Two identical toothed wheels, half a turn out of phase, join two parallel shafts. The driven shaft must run 2.3 times as fast at its quickest as at its slowest, once a turn, with a mean of 1:1. Yearly need: 600.

- Belt: 8 mm pitch, 32 wide, two rows of round teeth (radius 2.5, 3.05 high) at 30° in herringbone, half a pitch apart. Its pitch line is 0.68 above the wheel's crests. The other wheels on it have 36 teeth, right-handed in the inner row and left-handed in the outer.
- Shaft: 30 mm, through a 1210 taper bush. The bush is 47.6 at its large end, flush with the outer face, 25.4 long, 4° a side. Its two 3/8 BSW screws and, midway between them, its jacking hole lie on a 44.4 circle.
- Phase: the largest radius must point along the jacking hole.
- Torque: up to 98 N m.

Fitters time the wheels by eye and need marks on the large and small radius.

Thirty-six teeth give a pitch radius of 36 x 8 / 2π = 45.8 mm. Two opposed wheels with offset e give ((45.8 + e)/(45.8 - e))², so e = 9.4 mm yields 2.3.

The wheel is C45, turned and then bored off centre with the bush's taper. At the thin side 8.8 mm remains between the tooth root and the large end of the bore. The jacking pocket lies on the thick side and the screws a quarter turn from it, so none of them cuts the thin wall.

The grooves have a radius of 2.6 in the section square to the shaft, which leaves 0.1 mm round the belt's teeth. Across their slant they are only 5.2 x cos 30° = 4.5 mm wide, so a 3 mm ball cutter mills them in several passes. To finish their ends it must run out by 1.5 x (1 + sin 30°) = 2.25 mm, and a relief 3 mm wide between the two rows gives it room. The herringbone guides the belt, so there are no flanges.

For timing there is a 6 mm hole on the large radius and a small dot on the opposite one. The screws bear on half threads, as the bush's standard has it.

The model, in CadQuery:

```python
"""Sprocket. z runs along the shaft from the middle of the width; the outer face is the low one."""

from math import cos, degrees, pi, radians, sin, tan
import cadquery as cq

PITCH = 8
HALF_W = 16
HELIX = 30
BELT_TOOTH = 3.05
TOOTH_R = 2.5
PITCH_LINE = 0.68
TEETH, TOOTH_PLAY, CREST_R = 36, 0.1, 1
OFFSET = 9.4
LEAD = 45
RELIEF_W, RELIEF_DEPTH = 3, 3.5  # the cutter runs out between the two rows of teeth
PITCH_R = TEETH * PITCH / (2 * pi)
TIP_R = PITCH_R - PITCH_LINE
GROOVE_AT, GROOVE_R = TIP_R - BELT_TOOTH + TOOTH_R, TOOTH_R + TOOTH_PLAY
TWIST = degrees(tan(radians(HELIX)) / PITCH_R)  # degrees a mm
TIMING_D, TIMING_R, DOT_D, DOT_R, DOT_L = 6, 42, 3, 28.5, 1
SPROCKET_MARKS = (45, 225)
BUSH_D = 47.6
BUSH_TAPER = 4
BUSH_CIRCLE = 44.4
GRUB = 9.525
GRUB_CLEAR = 10
JACK_DEPTH = 12


def polar(r, angle, about=(0, 0)):
    return (about[0] + r * cos(radians(angle)), about[1] + r * sin(radians(angle)))


GRUBS_AT, JACK_AT = [polar(BUSH_CIRCLE / 2, LEAD + a) for a in (90, -90)], polar(BUSH_CIRCLE / 2, LEAD)


def pins(diameter, length, *points):
    """Round cutters standing on the low face."""
    return cq.Workplane("XY", origin=(0, 0, -HALF_W)).pushPoints(points).circle(diameter / 2).extrude(length)


def wheel(off_centre, marks):
    """Two rows of teeth, half a pitch apart: right-handed in the upper, inner row, left-handed in the lower, outer one."""
    row = HALF_W - RELIEF_W / 2
    angles = [i * 360 / TEETH for i in range(TEETH)]
    grooves = [cq.Location(cq.Vector(*polar(GROOVE_AT, a), 0), cq.Vector(0, 0, 1), a) for a in angles]
    section = (
        cq.Sketch()
        .circle(TIP_R)
        .push(grooves)
        .circle(GROOVE_R, mode="s")
        .reset()
        .vertices()
        .fillet(CREST_R)
    )
    upper = (
        cq.Workplane("XY")
        .placeSketch(section)
        .twistExtrude(row, TWIST * row)
        .rotate((0, 0, 0), (0, 0, 1), LEAD + TWIST * RELIEF_W / 2)
        .translate((0, 0, RELIEF_W / 2))
    )
    lower = upper.mirror("XY").rotate((0, 0, 0), (0, 0, 1), 180 / TEETH)
    return (
        cq.Workplane("XY")
        .circle(TIP_R - RELIEF_DEPTH)
        .extrude(RELIEF_W / 2, both=True)
        .union(upper)
        .union(lower)
        .translate((*polar(off_centre, LEAD), 0))
        .cut(pins(TIMING_D, 2 * HALF_W, polar(TIMING_R, marks[0])))
        .cut(pins(DOT_D, DOT_L, polar(DOT_R, marks[1])))
    )


def bush_d(depth):
    return BUSH_D - 2 * depth * tan(radians(BUSH_TAPER))


def bush_cone(length):
    return (
        cq.Workplane("XZ")
        .polyline([(0, -HALF_W), (BUSH_D / 2, -HALF_W), (bush_d(length) / 2, length - HALF_W), (0, length - HALF_W)])
        .close()
        .revolve(360, (0, 0, 0), (0, 1, 0))
    )


result = (
    wheel(OFFSET, SPROCKET_MARKS)
    .cut(bush_cone(2 * HALF_W))
    .cut(pins(GRUB, 2 * HALF_W, *GRUBS_AT))
    .cut(pins(GRUB_CLEAR, JACK_DEPTH, JACK_AT))
)
```
